A quadcopter for school halls has a guard ring built from short pieces. This piece joins the ring to an arm; two meet under each arm tip, one to each side, and 8,000 are needed a year. Measure from the motor's axis, with the arm pointing outward at 0°. Blade tips turn at 63.5 mm. M3 guard posts stand 90.8 mm out, at 0° and at 66.3° to either side, and the next piece laps this one at each post. Under the arm there is one M3 bolt at 51 mm, and a fin 1.5 mm thick runs along the centre line out to 35 mm. The guard takes bumps against walls at 1.5 m/s from a craft of 1.1 kg, and should spring back.

Bumps call for a material that bends and recovers, so I choose 2 mm polycarbonate. A steel-rule die suits 8,000 flat pieces a year.

The band is 8 mm wide on the posts' own radius, which keeps its inner edge 23 mm from the blade tips. An 8 mm spoke runs inward from the post at 0° to the arm's bolt. Turned over, the same piece serves the other side, and the two spokes lie on each other under one bolt.

One bolt alone would let the spoke pivot. Its end is therefore forked: a 2 mm slot straddles the 1.5 mm fin, and stops 1 mm beyond the fin's end. An 8 mm fillet joins spoke and band on the inside of the corner, where a bump would otherwise start a crack.

A bump that tries to turn the spoke loads the slot's inner end too, and a crack could start from sharp corners there. The slot therefore has a fully rounded end of 1 mm radius. If it stopped only 0.5 mm beyond the fin, the curve would come within 0.1 mm of the fin's corners; at 1 mm they keep the same 0.25 mm as the fin's sides.

CAD program (CadQuery, mm):

```python
"""Mounting arc. A plain arc with a spoke, whose forked end straddles the fin under the arm.

The origin is on the motor's axis, and the arm points along +x. TIP_BOLT, HOOK_NECK (the fin's end) and SPOKE_END
are measured from the craft's centre, which lies MOTOR_R further in.
"""

import math
import cadquery as cq

PLATE = 2.0  # every polycarbonate plate
FRAME = 1.5
M3_HOLE = 3.2
MOTOR_XY = 82.7
MOTOR_R = MOTOR_XY * math.sqrt(2)
TIP_BOLT = 168.0
HOOK_NECK = 152.0
GUARD_R, GUARD_BAND, ARC_SPAN = 90.8, 8.0, 66.33  # ARC_SPAN is the angle from post to post
SPOKE_END, SPOKE_FILLET, FORK_W = 144.0, 8.0, FRAME + 0.5


def polar(r, angle):
    return r * math.cos(math.radians(angle)), r * math.sin(math.radians(angle))


end, half, fin = SPOKE_END - MOTOR_R, GUARD_BAND / 2, HOOK_NECK - MOTOR_R
inner, outer = GUARD_R - half, GUARD_R + half
post = polar(GUARD_R, ARC_SPAN)
corner = (math.sqrt(inner**2 - half**2), half)  # where the spoke meets the inside of the band
start_mid, post_mid = polar(half, -45), polar(half, ARC_SPAN + 90)

arc = (
    cq.Workplane("XY")
    .moveTo(end, -half)
    .lineTo(GUARD_R, -half)
    .threePointArc((GUARD_R + start_mid[0], start_mid[1]), (outer, 0))
    .threePointArc(polar(outer, ARC_SPAN / 2), polar(outer, ARC_SPAN))
    .threePointArc((post[0] + post_mid[0], post[1] + post_mid[1]), polar(inner, ARC_SPAN))
    .threePointArc(polar(inner, ARC_SPAN / 2), corner)
    .lineTo(end, half)
    .close()
    .extrude(PLATE)
)
arc = arc.edges("|Z and <X").fillet(0.8)
arc = arc.edges("|Z").edges(cq.selectors.NearestToPointSelector((*corner, PLATE / 2))).fillet(SPOKE_FILLET)

# the fork; its round end is centred on the fin's end
fork = cq.Workplane("XY").center(end, 0).slot2D(2 * (fin - end) + FORK_W, FORK_W).extrude(PLATE)
arc = arc.cut(fork)

result = (
    arc.faces(">Z")
    .workplane(origin=(0, 0, PLATE))
    .pushPoints([(GUARD_R, 0), post, (TIP_BOLT - MOTOR_R, 0)])
    .hole(M3_HOLE)
)
```
